On a tracked mower, a 6 mm bearing plate holds the outer end of each sprocket shaft. We need the piece that joins this plate to the top of the track beam. Take x forward from the line of the plate's two M10 bolts and z up from the beam's top; the bolts lie at z 22 and 63. The beam's top begins at x -4 and runs on forward, and the bearing plate lies flat against the piece's inner face, its lower edge 4 mm above the beam. The piece stands over the beam's outer edge, a bend of 8 mm outside radius, with its outer face 1 mm inside the beam's side. The bearing sits at x -172, z 24, about 25 mm inboard of the piece, and loads the plate with 2.7 kN forward and 0.9 kN down; the shaft holds it sideways. The track passes about 138 mm above the beam. Mud and wet grass collect here. 600 a year.

The bearing sits far behind the bolts, so its downward load matters more than the larger forward one. About the middle of the joint with the beam, the moment is 0.9 × 194 − 2.7 × 24 = 110 N m.

A flat S235 plate, standing on edge and welded to the beam, takes this in its stiff direction. It is 6 mm thick and 64 mm long, of which 51 mm stand on the beam. That section has 2,600 mm³ and sees 42 MPa. The bearing's offset adds 0.9 × 25 = 23 N m sideways, another 74 MPa; together that is half the yield. Under the plate's outer face the beam's bend has fallen away by 4 mm, so the outer weld must fill this groove along all 51 mm: the inner weld alone could not take the sideways moment. The inner one is a fillet with 3 mm legs, which stays below the bearing plate.

The plate rises 81 mm, which leaves 18 mm of steel above the upper bolt's centre and stays far below the track. The two 11 mm holes give the M10 bolts room to line up the bearing. A laser cuts outline and holes in one go, and the 6 mm top corners leave no sharp point near the rubber.

The model, in CadQuery:

```python
"""Plate tab."""

import cadquery as cq

PLATE = 6
CLEAR = {3: 3.4, 4: 4.5, 5: 5.5, 6: 6.6, 8: 9, 10: 11, 12: 13}  # clearance holes
BEAM_TOP = 205
TAB_X = (-455, -391)
TAB_BOLT_X = -438
TAB_BOLT_ZS = (227, 268)
TAB_TOP = 286

result = (
    cq.Workplane("XZ")
    .moveTo(TAB_X[0] - TAB_BOLT_X, 0)
    .rect(TAB_X[1] - TAB_X[0], TAB_TOP - BEAM_TOP, centered=False)
    .extrude(PLATE / 2, both=True)
    .edges("|Y and >Z")
    .fillet(6)
    .cut(
        cq.Workplane("XZ")
        .pushPoints([(0, z - BEAM_TOP) for z in TAB_BOLT_ZS])
        .circle(CLEAR[10] / 2)
        .extrude(PLATE, both=True)
    )
)
```
